One rear wheel drives each track of a pool robot. Distances run outward from the inner end of the wheel's bush.

- Bush: from 0 to 18.5, widening evenly from 15.76 mm across at 0.5 to 16.12 at 18.5, then a flange 20 mm across to 21.
- Fixed collar, 22 mm across, ends at −0.3.
- Drive pinion: 12 teeth, module 2, shift 0.3, axis 28 mm from the axle, from −8.5 to −1. It must turn the wheel at 12/40 of its speed.
- Track: inner face at radius 49.2, from −10 to 30. Its inner teeth, 2.8 high, lie from 3.5 to 16.5, 11.87 apart at radius 51.
- Outer disc: sits over the rim from 18 to 21, bore radius 46; its lip meets the hub at 16.4. Three bosses at radius 29 end at 18 and take 3.5 × 13 screws from inside.
- Stall torque 5 N m.
- Sandy, chlorinated water; must not trap air.
- 60,000 a year.

Ratio and centre distance together call for a ring gear of 40 teeth. The track's pitch gives 2π × 51 ÷ 11.87 = 27 cogs outside. Both fit into one PP-GF30 moulding, parted at a 3 mm web: the ring gear points inward and the toothed rim outward.

The ring is 8 mm wide with 2.5 mm of wall behind its tooth roots. At stall it takes 5 N m ÷ 40 mm = 125 N from the pinion. A flange at radius 49.2 ends 0.5 mm from the track's teeth and stops the track from walking inward.

Six 2 mm ribs tie hub to rim. Three hollow towers sink the disc's screw heads beyond the web, out of the pinion's way. Three 4.5 mm holes through the web let out air and sand. The bore opens slightly outward with the bush's own taper, which gives the core its draft and keeps the running gap between 0.12 and 0.15 mm.

The part in CadQuery (millimetres):

```python
"""Rear wheel. z runs outward along the axle; the inner end of the bush lies at z = 113."""

import math
import cadquery as cq

DRAFT = 1
WALL = 2.5
COVE = 1.2
RIB_COVE = 0.6
REAR_TEETH = 27
REAR_R = 49.2
GEAR_X, GEAR_W = 105, 8
WEB_X, HUB_END = GEAR_X + GEAR_W, 131
RIM_DROP, RIM_END, SEAT = 3.6, 134, 3
DISC_LIP = 129.4
DISC_SCREWS = [(29 * math.cos(math.radians(a)), 29 * math.sin(math.radians(a))) for a in (90, 210, 330)]  # their holes show on the disc
BUSH_D = 16
DRIVE_M = 2
REAR_RING_Z = 40
SHIFT = 0.3


def lean(length, draft=DRAFT):
    return abs(length) * math.tan(math.radians(draft))


def peg(d, z0, z1):
    """A round boss or hole, d across at z0, that narrows toward z1."""
    return cq.Solid.makeCone(d / 2, d / 2 - lean(z1 - z0), z1 - z0, cq.Vector(0, 0, z0), cq.Vector(0, 0, 1))


def pad(w, d, z0, z1):
    """A block, w by d at z0, that narrows toward z1."""
    less = lean(z1 - z0)
    return (
        cq.Workplane("XY", origin=(0, 0, z0))
        .rect(w, d)
        .workplane(offset=z1 - z0)
        .rect(w - 2 * less, d - 2 * less)
        .loft(ruled=True)
        .val()
    )


def involute(module, count, shift, z):
    """Outline at height z of the room inside a 20 degree ring gear, with a tooth space on +x."""
    pitch, pressure = module * count / 2, math.radians(20)
    base = pitch * math.cos(pressure)
    tip, root = pitch + module * (shift + 1.25), pitch + module * (shift - 0.8)

    def roll(r):
        a = math.acos(min(base / r, 1))
        return math.tan(a) - a

    def half(r):
        return (math.pi / 2 + 2 * shift * math.tan(pressure) + 0.09) / count + roll(pitch) - roll(r)

    def at(r, a):
        return (r * math.cos(a), r * math.sin(a))

    middle, step = (root + tip) / 2, 2 * math.pi / count
    outline = cq.Workplane("XY", origin=(0, 0, z)).moveTo(*at(root, -half(root)))
    for k in range(count):
        a = k * step
        outline = (
            outline.threePointArc(at(middle, a - half(middle)), at(tip, a - half(tip)))
            .lineTo(*at(tip, a + half(tip)))
            .threePointArc(at(middle, a + half(middle)), at(root, a + half(root)))
            .lineTo(*at(root, a + step - half(root)))
        )
    return outline.close()


radius = REAR_R
cogs = REAR_TEETH
module = DRIVE_M
ring_teeth = REAR_RING_Z

rim, flange, ring = radius - RIM_DROP, WEB_X + 3, module * (ring_teeth / 2 - 1)
rib_top = HUB_END - 4


def is_cove(edge):
    """The hollow corners of the turned profile, at the flange and behind its rim."""
    z, r = edge.Center().z, edge.radius()
    return (abs(z - flange) < 0.1 and r < rim) or (abs(z - WEB_X) < 0.1 and rim < r < radius - 1)


def is_cog_root(edge):
    c = edge.Center()
    return c.z > flange + 1 and edge.Length() > 10 and rim - 0.5 < math.hypot(c.x, c.y) < rim + 1


def is_rib_root(edge):
    """The hollow edges around the ribs and at the feet of the towers."""
    c = edge.Center()
    r = math.hypot(c.x, c.y)
    if not (BUSH_D / 2 + 1 < r < rim - 1.5 and flange - 0.1 < c.z < rib_top + 0.1):
        return False
    off = abs((math.degrees(math.atan2(c.y, c.x)) + 30) % 60 - 30)  # angle from the nearest rib
    if off < 10:
        return c.z < rib_top - 0.1 or not 15 < r < 40
    return c.z < flange + 0.1 and abs(r - 29) < 1


part = (
    cq.Workplane("XZ")
    .polyline([
        (BUSH_D / 2, WEB_X), (ring, WEB_X), (ring, GEAR_X), (rim, GEAR_X), (rim + 0.15, WEB_X), (radius, WEB_X), (radius, flange), (rim + 0.2, flange),
        (rim, RIM_END - SEAT), (rim, RIM_END - 0.4), (rim - 0.4, RIM_END), (rim - 2.2, RIM_END), (rim - 2.5, flange), (BUSH_D / 2 + 3, flange),
        (BUSH_D / 2 + 2.7, DISC_LIP), (BUSH_D / 2 + 0.6, DISC_LIP), (BUSH_D / 2 + 0.18, DISC_LIP - 0.5),
    ])
    .close()
    .revolve(360, (0, 0, 0), (0, 1, 0))
)
part = part.edges("%CIRCLE").filter(is_cove).fillet(COVE)
part = part.cut(involute(module, ring_teeth, SHIFT, GEAR_X).extrude(GEAR_W))


def cog_section(z, less):
    return cq.Wire.makePolygon(
        [
            cq.Vector(rim - 1, -2.3 + less, z),
            cq.Vector(radius - 0.05 - less, -1.5 + less, z),
            cq.Vector(radius - 0.05 - less, 1.5 - less, z),
            cq.Vector(rim - 1, 2.3 - less, z),
        ],
        close=True,
    )


cog = cq.Solid.makeLoft([cog_section(flange - 0.5, 0), cog_section(RIM_END - SEAT - 0.2, 0.16)], True)
part = part.union(cq.Workplane("XY").polarArray(0, 0, 360, cogs).eachpoint(lambda loc: cog.moved(loc)))
part = part.edges().filter(is_cog_root).fillet(RIB_COVE)  # at the cogs' roots

rib = pad(rim - BUSH_D / 2 - 3, 2, flange - 0.5, rib_top)
part = part.union(cq.Workplane("XY").polarArray((rim + BUSH_D / 2) / 2, 0, 360, 6).eachpoint(lambda loc: rib.moved(loc)))

# towers that sink the disc's screws below the gears
screws = cq.Workplane("XY").pushPoints(DISC_SCREWS)
tower = peg(11.8, flange - 0.5, HUB_END)
part = part.union(screws.eachpoint(lambda loc: tower.moved(loc)))
part = part.edges().filter(is_rib_root).fillet(RIB_COVE)
well = peg(7.4, WEB_X, HUB_END - WALL)
part = part.cut(screws.eachpoint(lambda loc: well.moved(loc)))
part = part.cut(cq.Workplane("XY", origin=(0, 0, HUB_END - WALL)).pushPoints(DISC_SCREWS).circle(3.8 / 2).extrude(WALL))

# vents and drains
part = part.cut(cq.Workplane("XY", origin=(0, 0, WEB_X)).polarArray(ring - 3, 30, 360, 3).circle(4.5 / 2).extrude(flange - WEB_X))

result = part
```
